Hold a wheel gearmotor down on the deck of a small robot. Origin: on the deck under the gearbox's outer face, x toward the wheel, z up, mm.

The gearbox fills x −13.7 to 0 and z 0 to 20, and runs from y −10 to 26.5 on one side of the robot, mirrored on the other. Its shaft is at y 0, z 10. From y 15.5 to 26 the motor has a lug that drops into a window in the deck and stops it along y, with 0.5 play each way. A 7 mm wheel neck turns round the shaft from x 0.9 outward.

The deck is 3 thick, with 3.4 holes at (−20.5, ±6) and 3.0 holes at (−15.5, ±10). An upper deck's underside is at z 35. The outer wall's inside face is at x 2, and its tab needs a 2.9 mm screw at (−7, 0), seated at z 28.5.

The wheel pushes up 4.4 N at x 11; stall torque is 0.14 N·m. Two per robot, 6,000 a year; one part for both sides if you can.

The motor must be gripped, placed and backed up by the upper deck in one piece, so I mould it in ABS.

A saddle 24 mm long with 1.6 mm walls fits over the gearbox with 0.05 mm play a side at the top. It is open at both ends and symmetrical about the shaft, so the same part serves left and right. It leaves the motor free along y, where the lug in the deck's window holds it.

Two 2.8 mm pegs place it. Two bosses 8 mm high take tapping screws from below, on a foot stiffened by a gusset. The screws sit 31.5 mm inboard of the wheel's force, which would lever the saddle up. Two ribs, 1.4 mm thick, therefore rise to z 35 and press on the upper deck.

A slot 8.2 mm wide, open at the bottom, clears the 7 mm neck by 0.6 mm a side when both are centred. That is too little: the lug's play of 0.5 mm and the pegs' 0.1 mm can use it all up, and the neck then rubs. The slot must be widened to 9.2 mm, which leaves 0.5 mm at worst. A third boss on the roof carries the wall's tab at z 28.5. The tall walls have draft, and the part leaves a two-plate mould without slides.

The model, in CadQuery:

```python
"""Motor clamp. The origin is on the base plate under the gearbox's face; +x points to the wheel."""

import math
import cadquery as cq

SIDES = (-1, 1)  # toward -y, toward +y
DRAFT = 0.6
SHUT_DRAFT = 3
WALL = 1.6
LEAD_IN = 0.3
PEG_D = 2.8
PEG_L = 2.6
PILOT_29, BOSS_29 = 2.35, 6  # for 2.9 mm tapping screws


def slope(angle):
    return math.tan(math.radians(angle))


SKIN_TOP = 77.5
TAB_Z = 51
TAB_SCREW_X = 55.5
PLATE = 3
LONG_POST = 35
SHORT_POST = 14
TOP_Z = SKIN_TOP - PLATE
SHELF_TOP = TOP_Z - SHORT_POST
SHELF_Z = SHELF_TOP - PLATE
BASE_TOP = SHELF_Z - LONG_POST
GEAR_L = 36.5
GEAR_W = 20
GEAR_T = 13.7
MOTOR_X = 62.5
CLAMP_L, CLAMP_PLAY, FOOT_L, FOOT_T, CLAMP_BOSS_H = 24, 0.05, 9.6, 2, 8
CLAMP_SCREW_X, CLAMP_SCREW_Y, GUSSET_T, GUSSET_H = 42, 6, 1.2, 14
CLAMP_PEG_X, CLAMP_PEG_Y, BOSS_SLOT_W = 47, 10, 8.2
PROP_Y, PROP_T = 8.4, 1.4  # two ribs pass the wheel's load up to the shelf


def core_pins(plane, points, diameter, depth, draft=DRAFT):
    """Cored holes that start on the plane and narrow along its normal."""
    return cq.Workplane(plane).pushPoints(points).circle(diameter / 2).extrude(depth, taper=draft)


def pegs_under(points):
    """Pegs that hang from z = 0."""
    return (
        cq.Workplane("XY")
        .pushPoints(points)
        .circle(PEG_D / 2)
        .extrude(-PEG_L)
        .faces("<Z")
        .edges()
        .chamfer(2 * LEAD_IN)
    )


def trapezoid(workplane, width, height, draft):
    """A profile that stands on the workplane's x axis and narrows upward."""
    foot, head = width / 2, width / 2 - height * slope(draft)
    return workplane.polyline([(-foot, 0), (foot, 0), (head, height), (-head, height)]).close()


def saddle(grow, height, length):
    """A block round the wheel motor's gearbox; it widens downward."""
    lean = height * slope(DRAFT)
    across = cq.Workplane("XZ", origin=(-GEAR_T / 2, 0, 0))
    block = trapezoid(across, GEAR_T + 2 * (grow + lean), height, DRAFT).extrude(length / 2, both=True)
    ends = trapezoid(cq.Workplane("YZ"), length, height, SHUT_DRAFT).extrude(GEAR_L, both=True)
    return block.intersect(ends)


inner, top = -GEAR_T - WALL, GEAR_W + WALL
screws = [(CLAMP_SCREW_X - MOTOR_X, side * CLAMP_SCREW_Y) for side in SIDES]
tab_screw = (TAB_SCREW_X - MOTOR_X, 0)
tab_h = TAB_Z - BASE_TOP - top

foot = (
    cq.Workplane("XY")
    .center(inner - FOOT_L / 2 + WALL, 0)
    .rect(FOOT_L + 2 * WALL, CLAMP_L - 1)
    .extrude(FOOT_T)
    .edges("|Z")
    .fillet(WALL)
)
screw_bosses = cq.Workplane("XY").pushPoints(screws).circle(BOSS_29 / 2).extrude(CLAMP_BOSS_H, taper=DRAFT)
tab_boss = (
    cq.Workplane("XY", origin=(0, 0, top))
    .pushPoints([tab_screw])
    .circle(BOSS_29 / 2)
    .extrude(tab_h, taper=DRAFT)
)
props = (
    cq.Workplane("XY", origin=(0, 0, top))
    .pushPoints([(-GEAR_T / 2, side * PROP_Y) for side in SIDES])
    .rect(GEAR_T + WALL, PROP_T)
    .extrude(LONG_POST - top, taper=DRAFT)
)

gusset_side = (
    cq.Workplane("XZ")
    .polyline([
        (inner + 1, 0),
        (inner + 1, GUSSET_H),
        (inner, GUSSET_H),
        (inner + 1 - FOOT_L, FOOT_T),
        (inner + 1 - FOOT_L, 0),
    ])
    .close()
    .extrude(2 * GUSSET_T, both=True)
)
gusset = (
    trapezoid(cq.Workplane("YZ", origin=(inner + 1, 0, 0)), GUSSET_T + 0.3, GUSSET_H, DRAFT)
    .extrude(-FOOT_L)
    .intersect(gusset_side)
)

r, flare = BOSS_SLOT_W / 2, GEAR_W / 2 * slope(SHUT_DRAFT)
boss_slot = (
    cq.Workplane("YZ", origin=(-WALL, 0, 0))
    .moveTo(-r, GEAR_W / 2)
    .lineTo(-r - flare, 0)
    .lineTo(r + flare, 0)
    .lineTo(r, GEAR_W / 2)
    .threePointArc((0, GEAR_W / 2 + r), (-r, GEAR_W / 2))
    .close()
    .extrude(3 * WALL)
)
tab_face = cq.Plane(origin=(0, 0, TAB_Z - BASE_TOP), xDir=(1, 0, 0), normal=(0, 0, -1))

clamp = (
    saddle(WALL, top, CLAMP_L)
    .union(foot)
    .union(screw_bosses)
    .union(tab_boss)
    .union(props)
    .union(gusset)
    .cut(saddle(CLAMP_PLAY, GEAR_W, 2 * CLAMP_L))
    .cut(boss_slot)
    .cut(core_pins("XY", screws, PILOT_29, CLAMP_BOSS_H))
    .cut(core_pins(tab_face, [tab_screw], PILOT_29, tab_h))
    .union(pegs_under([(CLAMP_PEG_X - MOTOR_X, side * CLAMP_PEG_Y) for side in SIDES]))
)

result = clamp
```
